- Job: hold a drone's folded arm against the body during transport. The arm is pushed in and pulled out by hand.
- Datum: the body's flat upright side, at the height of the folded arm's axis.
- Arm: a level tube, 40 mm in diameter, its axis 62 mm out from the side. It swings in horizontally from outboard.
- Below it: the other arm of that side swings in afterwards, also a level 40 mm tube with its axis 62 mm out, but 51 mm lower. The clip must leave it room.
- Body: four pilot holes of 2.4 mm, 12 mm either side of the clip's middle, 19 and 55 mm below the arm's axis. There is nothing to fix to above them.
- Load: about 20 N downward from the arm and its motor at rest, and more on rough tracks.
- Outdoors: sun, spray chemicals, washing.
- 4,000 a year.

The arm comes in sideways but weighs downward, so the two jaws get different work. The lower one is a stiff shelf on a deep gusset and carries the load. The upper one is a spring, 4.4 mm thick, whose lip stands 16.5 mm above the axis. The tube's radius is 20 mm, so it must lift the lip by 3.5 mm to pass.

Glass-filled nylon, injection moulded, gives spring and bracket in one piece. The C is 14 mm wide, with a seat of 20.1 mm radius. A solid gusset of that width would sink and warp, so it is cored from both faces to a 2 mm web, with 2 mm ribs every 9 mm.

The foot widens to 36 mm to take the four screws, all below the arm, where the body has its holes.

CAD program (build123d, mm):

```python
"""Front clip."""

from math import atan2, cos, dist, radians, sin, tan
from build123d import *

RIB = 2
DRAFT = 1
BORE_DRAFT = 0.6
CLEAR_D = 3.3
SIDE = 125
REAR_ROOT = (174, 199, 467)
TUBE_D = 40
CLIP_X = 187
CLIP_W = 14
CLIP_BASE_W = 36
CLIP_SCREW_Y = 12
CLIP_LIP, CLIP_JAW_T = 3.5, 4.4
FRONT_CLIP_ZS = (412, 448)
X = Vector(1, 0, 0)
Y = Vector(0, 1, 0)


def slope(angle):
    return tan(radians(angle))


def rectangle(x0, x1, y0, y1):
    return [(x0, y0), (x1, y0), (x1, y1), (x0, y1)]


def sides(points):
    return list(zip(points, points[1:] + points[:1]))


def area(points):
    return sum(a[0] * b[1] - a[1] * b[0] for a, b in sides(points)) / 2


def inset(points, by):
    """The outline with all its sides moved inward."""
    hand = 1 if area(points) > 0 else -1
    normals = [(hand * (a[1] - b[1]) / dist(a, b), hand * (b[0] - a[0]) / dist(a, b)) for a, b in sides(points)]
    return [tuple(p[k] + by * (m[k] + n[k]) / (1 + m[0] * n[0] + m[1] * n[1]) for k in (0, 1))
            for p, m, n in zip(points, normals[-1:] + normals, normals)]


def clipped(points, at, way):
    """What lies of an outline on the side of `at` that `way` points to."""
    kept = []
    for a, b in sides(points):
        p, q = ((c[0] - at[0]) * way[0] + (c[1] - at[1]) * way[1] for c in (a, b))
        kept += [a] * (p >= 0)
        if p * q < 0:
            kept.append(tuple(a[k] + (b[k] - a[k]) * p / (p - q) for k in (0, 1)))
    return kept


def cells(outline, columns, rows, bosses=(), least=1.2):
    """The pockets of a rib grid in an outline: ribs at the given x and y, and room for the bosses (x, y, radius)."""
    found = []
    for x0, x1 in zip([-999, *columns], [*columns, 999]):
        for y0, y1 in zip([-999, *rows], [*rows, 999]):
            cell = outline
            for at, way in (((x0 + RIB / 2, 0), (1, 0)), ((x1 - RIB / 2, 0), (-1, 0)), ((0, y0 + RIB / 2), (0, 1)), ((0, y1 - RIB / 2), (0, -1))):
                cell = clipped(cell, at, way)
            for x, y, r in bosses:
                if len(cell) > 2:
                    turn = atan2(sum(p[1] for p in cell) / len(cell) - y, sum(p[0] for p in cell) / len(cell) - x)
                    cell = clipped(cell, (x + r * cos(turn), y + r * sin(turn)), (cos(turn), sin(turn)))
            cell = [a for a, b in sides(cell) if dist(a, b) > 0.3]
            while len(cell) > 2:
                straight = [k for k in range(len(cell)) if abs(area([cell[k - 2], cell[k - 1], cell[k]])) < 1e-6]
                if straight:
                    cell = [p for k, p in enumerate(cell) if k != (straight[0] - 1) % len(cell)]
                    continue
                spent = [k for k, ((a, b), (p, q)) in enumerate(zip(sides(cell), sides(inset(cell, least))))
                         if (b[0] - a[0]) * (q[0] - p[0]) + (b[1] - a[1]) * (q[1] - p[1]) < 0.3 * dist(a, b)]
                if not spent:
                    found.append(cell)
                    break
                cell = max((cell[:k] + cell[k + 1:] for k in (spent[0], (spent[0] + 1) % len(cell))), key=lambda c: abs(area(c)))
    return found


def wire(plane, points, height=0):
    return Wire.make_polygon([plane.from_local_coords((x, y, height)) for x, y in points])


def prism(plane, points, depth, draft=DRAFT):
    """An outline extruded from a plane, narrowing by the draft as it goes."""
    if not draft:
        return Solid.extrude(Face(wire(plane, points)), plane.z_dir * depth)
    return Solid.make_loft([wire(plane, points), wire(plane, inset(points, abs(depth) * slope(draft)), depth)], ruled=True)


def block(x0, x1, y0, y1, z0, z1):
    return Solid.make_box(x1 - x0, y1 - y0, z1 - z0, Plane((x0, y0, z0)))


def peg(at, way, d, length, draft=0):
    """A boss or a hole from a point along a way, narrowing by the draft."""
    plane = Plane(tuple(at), z_dir=tuple(way))
    return Solid.make_cone(d / 2, d / 2 - length * slope(draft), length, plane) if draft else Solid.make_cylinder(d / 2, length, plane)


def cut(*shapes):
    add(list(shapes), mode=Mode.SUBTRACT)


def clip_holes(screws):
    return [peg((0, k * CLIP_SCREW_Y, z), X, CLEAR_D, 4) for k in (-1, 1) for z in screws]


FRONT_CLIP_SCREWS = [z - REAR_ROOT[2] for z in FRONT_CLIP_ZS]
gusset = [(35.5, 0), (28, -7), (20, -12), (1, -14), (1, -60), (18, -60), (26, -47), (38, -32)]
side = 1
screws = FRONT_CLIP_SCREWS
faces = (-1, 1)

reach, jaw, lip = CLIP_X - SIDE, TUBE_D / 2 + 0.1, TUBE_D / 2 - CLIP_LIP

def arc(r, angles):
    return [(reach + r * cos(radians(a)), r * sin(radians(a))) for a in angles]

stiff = [(reach - 6, -24.5), (reach + 20, -24.5), (reach + 20, -22.5), (reach + 1.5, -20.2), (reach, -15)]
spring = [(reach, 15), (reach + 5, lip), (reach + 12.5, lip), (reach + 21, 22), (reach + 21, 24.5), (reach + 12.5, lip + 4.6), *arc(jaw + CLIP_JAW_T, range(75, 166, 15))]
outline, waffle = ([(x, side * z) for x, z in points] for points in ([*gusset, *stiff, *spring], [*gusset, stiff[0], *arc(jaw, range(255, 179, -15))]))
with BuildPart() as part:
    add([prism(Plane.XZ, outline, k * CLIP_W / 2, BORE_DRAFT) for k in (-1, 1)])
    cut(*(peg((reach, 0, 0), Y * k, 2 * jaw, CLIP_W, -BORE_DRAFT) for k in (-1, 1)))
    foot = rectangle(-2, 3, screws[0] - 6, screws[1] + 6)
    add([prism(Plane.XZ, foot, k * CLIP_W / 2, 0) for k in (-1, 1)] + [prism(Plane.XZ.offset(k * CLIP_W / 2), foot, k * (CLIP_BASE_W - CLIP_W) / 2, BORE_DRAFT) for k in (-1, 1)])
    cut(block(-5, 0, -30, 30, -90, 90), *clip_holes(screws))
    grid = cells(clipped(inset(waffle, 1.6), (3.1, 0), (1, 0)), range(11, 50, 9), range(-54, 63, 9), (), 0.6)
    cut(*(prism(Plane.XZ.offset(-k * CLIP_W / 2), cell, k * (CLIP_W - 2) / len(faces)) for cell in grid for k in faces))

result = part.part
```
